- Two of these face each other in each junction box of a PV module. Each joins a cell ribbon to a bypass diode and carries away half the diode's heat.
- Distances run lengthwise from the box's middle, heights from the terminal's seats.
- Diode: soldered across both terminals, on a pad 5 x 14 mm, 2 to 7 mm out.
- Ribbon: 8 x 0.35 mm, comes up from below at 9 mm and is folded 5 mm outward.
- Box: plastic posts of 2 mm at 26 mm, 18 mm apart, melted over to hold it. The room is 34 mm wide and 106 mm long; its floor is 2.5 mm below the seats.
- In some boxes a lead's strands, 8 x 2 mm, are welded on at 34 to 42 mm, with an electrode below.
- Silicone is poured to 9 mm and must cover it. The two terminals stay at least 3 mm apart.
- 18.8 A; the diode drops 0.35 V. Module at 75 °C.
- 3,000,000 a year.

Heat sizes this part, more than current does. The diode makes 18.8 A x 0.35 V = 6.6 W, so each terminal must spread 3.3 W into silicone and box. The current alone is easy: about 25 mm² remain beside the slit, or 0.75 A/mm².

I therefore make a wide channel of 0.8 mm copper, 40 x 30 mm, with sides folded up to 7 mm. The sides add about 40% to its outer area and stand 2 mm from the box walls, a short path for heat. They end 2 mm under the silicone's surface.

It starts 2 mm from the box's middle, which keeps the pair 4 mm apart. A 10 x 1.6 mm slit lets the ribbon through just beyond the diode's pad. Two 2.25 mm holes drop over the posts. The outer end is left flat and plain for the lead's weld, so one shape serves every box.

At three million a year a progressive die pierces and folds it from strip; tin then keeps it solderable.

CAD program (build123d, mm):

```python
"""Terminal. A channel that spreads the diode's heat over the floor and side walls of the box."""

from build123d import *

RISER_X = 9  # the ribbon comes up this far from the box's middle
TERMINAL_T, TERMINAL_W, TERMINAL_FROM, TERMINAL_TO = 0.8, 30, 2, 42
FIN_H, FIN_R, SLIT_L, SLIT_W, POST_HOLE = 7, 0.8, 10, 1.6, 2.25
POST_X = 26
POST_SPAN = 18

with BuildPart() as part:
    with BuildSketch(Plane.YZ.offset(TERMINAL_FROM)), Locations((0, FIN_H)):
        RectangleRounded(TERMINAL_W, 2 * FIN_H, FIN_R + TERMINAL_T)
        RectangleRounded(TERMINAL_W - 2 * TERMINAL_T, 2 * (FIN_H - TERMINAL_T), FIN_R, mode=Mode.SUBTRACT)
    extrude(amount=TERMINAL_TO - TERMINAL_FROM)
    split(bisect_by=Plane.XY.offset(FIN_H), keep=Keep.BOTTOM)
    with BuildSketch():
        with Locations((RISER_X, 0)):
            SlotOverall(SLIT_L, SLIT_W, rotation=90)
        with Locations((POST_X, 0)), GridLocations(0, POST_SPAN, 1, 2):
            Circle(POST_HOLE / 2)
    extrude(amount=TERMINAL_T, mode=Mode.SUBTRACT)

result = part.part
```
